Two gear motors lie end to end across a robotic mower, in plastic saddles. Each is 42 mm in diameter, 96 mm long and weighs 0.77 kg. Their outer ends are screwed fast; their inner ends, 32 mm apart, can jump out of the saddles when the mower bumps over a root. One piece should hold both down.

Datum: the point midway between the motors, level with their crowns. Two plastic posts end at that level, 10 mm in front of it and 10 mm behind, with pilots of 2.3 mm for 2.9 mm screws. Each motor has its full diameter from 25 mm outward. Its plug socket, 17 to 24 mm out, stands 0.9 mm above the crowns, starting 11 mm off the axis: in front on the left motor, behind on the right. The saddles stand 30 and 57 mm out.

Allow a 10 g shock, which is 76 N on each motor at its middle. Leads pass 7 mm above the crowns. The space is sealed and dry, but warm. We build 10,000 mowers a year.

Posts and motor crowns are drawn level, so a flat plate serves and needs no bends. Moulded posts can end a few tenths of a millimetre high. A tail can then lift that far before the plate stops it, but it stays in its saddles, which are 15 mm deep.

A motor that jumps turns about its fixed outer end and lifts most at its tail. It meets the plate 25 mm from the middle, with 76 × 48 / 87 = 42 N. Both sides together bend the plate by 42 × 25 = 1,050 N mm at the screws. There it is 34 mm wide, less two 3.4 mm holes. At 2.5 mm thickness the modulus is 28 mm³ and the stress 37 MPa, which is low for mild steel.

Outward it narrows to 20 mm, to pass beside the motors' sockets. It is 126 mm long, so it reaches past the outer saddles and lies along both crowns. Plate and screw heads together stay under 5 mm, clear of the leads.

Galvanised DX51D is enough in a dry housing. One die stroke makes the outline and both holes.

CAD program (build123d, mm):

```python
"""Motor clamp. Holds the tails of both gear motors down in their saddles."""

from build123d import *

DRAFT = 1
CLAMP_SCREWS = [(0, 10), (0, -10)]
CLAMP_L = 126
CLAMP_W = 20
CLAMP_T = 2.5
CUT = Mode.SUBTRACT


def outline(points):
    """A polygon; a third number rounds that corner."""
    area = sum(a[0] * b[1] - b[0] * a[1] for a, b in zip(points, points[1:] + points[:1]))
    with BuildSketch() as flat:
        Polygon(*[p[:2] for p in (points if area > 0 else points[::-1])], align=None)
        for x, y, r in (p for p in points if len(p) == 3):
            fillet(flat.vertices().sort_by_distance((x, y, 0))[0], r)
    return flat.sketch


def mirrored(half):
    """The whole of an outline, from its half at +x."""
    return half + [(-p[0], *p[1:]) for p in half[::-1] if p[0]]


def drawn(sketch, z0, z1, draft=DRAFT, on=Plane.XY):
    """The sketch at z0, extruded to z1 and drawn in by the draft."""
    faces, way = [f if f.normal_at().Z > 0 else -f for f in sketch.faces()], Vector(0, 0, abs(z1 - z0))
    solids = [Solid.extrude_taper(f, way, draft) if draft else Solid.extrude(f, way) for f in faces]
    return [(s if z1 > z0 else s.mirror(Plane.XY)).moved(on.location * Pos(0, 0, z0)) for s in solids]


def pad(sketch, z0, z1, draft=DRAFT, on=Plane.XY, mode=Mode.ADD):
    add(drawn(sketch, z0, z1, draft, on), mode=mode)


def holes(points, d, z0, z1, on=Plane.XY, mode=CUT):
    add([Solid.make_cylinder(d / 2, abs(z1 - z0), Plane((p[0], p[1], min(z0, z1)))).moved(on.location) for p in points], mode=mode)


CLAMP = mirrored([(8, -17, 4), (14, -CLAMP_W / 2, 4), (CLAMP_L / 2, -CLAMP_W / 2, 4), (CLAMP_L / 2, CLAMP_W / 2, 4), (14, CLAMP_W / 2, 4), (8, 17, 4)])

with BuildPart() as clamp:
    pad(outline(CLAMP), 0, CLAMP_T, 0)
    holes(CLAMP_SCREWS, 3.4, 0, CLAMP_T)

result = clamp.part
```
